For coarse focus, a lead screw moves the objective's focus unit up and down by 86 mm. This block joins the unit to the screw's nut and to a ball guide. Plan positions are from the screw's axis, heights from the unit's underside.

- **Focus unit:** rear face 26 mm in front of the axis, M3 threads at x = ±10.5, height 10.5. It weighs about 2.5 N, centred some 60 mm in front of the screw.
- **Guide carriage:** its face is at x = +15, with M3 threads 10 mm in front of and behind the axis, at heights 3 and 18.
- **Nut:** flange 22 mm across and 3.5 mm thick, seated from below at −4 mm; body 10.2 mm across and 11.5 mm long. Two M3 × 10 screws at x = ±8, through 3.4 mm holes in the flange.
- **Upper stop:** a collar on the screw, 16 mm across, must meet the block at 23 mm.

The guide sets the line of travel, and the nut must not fight it. Keep within 40 mm behind the axis. We make 200 a year.

Three things meet in this block from three directions, so the work lies in routing the screws past each other. It is a plain block of 30 × 42 × 27 mm, milled from aluminium 6061-T6 and anodised. Its top and bottom faces are the stop at 23 mm and the nut's seat at −4 mm.

The nut's bore is 11 mm for a 10.2 mm body. That leaves 0.4 mm all round, of which the screws in the flange's 3.4 mm holes allow 0.2 mm, so the nut finds its place on the screw before it is tightened and does not push the guide sideways.

The focus unit's screws go in from the back and the carriage's from the free side, each down a 6 mm bore that takes head and key. The heads clamp 5 mm and 7 mm of metal. At their different heights the bores cross with 1.5 mm between them, and all of them miss the nut's bore.

The collar bears on the rim around that bore. The stop's force therefore runs along the screw and does not tip the carriage.

The part in CadQuery (millimetres):

```python
"""Focus slider. Here y counts from the objective's axis, so the screw's axis is at y = 76."""

import cadquery as cq

PITCH = {2: 0.4, 2.5: 0.45, 3: 0.5, 4: 0.7, 5: 0.8, 6: 1, 9: 0.5}
CLEAR = {2: 2.4, 2.5: 2.9, 3: 3.4, 4: 4.5, 5: 5.5, 6: 6.6}
FLEXURE_Y = (24, 50)
CARRIER_SCREWS = [(10.5, x) for x in (-10.5, 10.5)]  # (z, x)
SPINDLE = (0, 76)
SLIDER_W, SLIDER_Y, SLIDER_Z = 30, (FLEXURE_Y[1], 92), (-4, 23)
CARRIAGE_Z = 10.5
CARRIAGE_SCREWS = [(CARRIAGE_Z + z, SPINDLE[1] + y) for y in (-10, 10) for z in (-7.5, 7.5)]  # (z, y)
NUT_BODY = (10.2, 11.5)
NUT_SCREWS = [(SPINDLE[1], x) for x in (-8, 8)]  # (y, x)

bottom = cq.Workplane("YX", origin=(0, 0, SLIDER_Z[0]))
back = cq.Workplane("ZX", origin=(0, SLIDER_Y[1], 0))
left = cq.Workplane("ZY", origin=(-SLIDER_W / 2, 0, 0))

part = (
    cq.Workplane("XY", origin=(0, sum(SLIDER_Y) / 2, SLIDER_Z[0]))
    .rect(SLIDER_W, SLIDER_Y[1] - SLIDER_Y[0])
    .extrude(SLIDER_Z[1] - SLIDER_Z[0])
    .edges("|Z")
    .fillet(2)
)

# the nut finds its place on the screw before it is tightened
part = part.copyWorkplane(bottom).pushPoints([(SPINDLE[1], SPINDLE[0])]).hole(NUT_BODY[0] + 0.8)

# screws to the focus unit, 5 mm of grip, heads sunk from the back
part = (
    part.copyWorkplane(back)
    .pushPoints(CARRIER_SCREWS)
    .cboreHole(CLEAR[3], 6, SLIDER_Y[1] - SLIDER_Y[0] - 5)
)

# screws to the carriage, 7 mm of grip, heads sunk from the left
part = (
    part.copyWorkplane(left)
    .pushPoints(CARRIAGE_SCREWS)
    .cboreHole(CLEAR[3], 6, SLIDER_W - 7)
)

# threads for the nut's screws, drilled three pitches deeper
part = (
    part.copyWorkplane(bottom)
    .pushPoints(NUT_SCREWS)
    .cboreHole(3 - PITCH[3], 3, 7.5, depth=7.5 + 3 * PITCH[3])
)

result = part
```
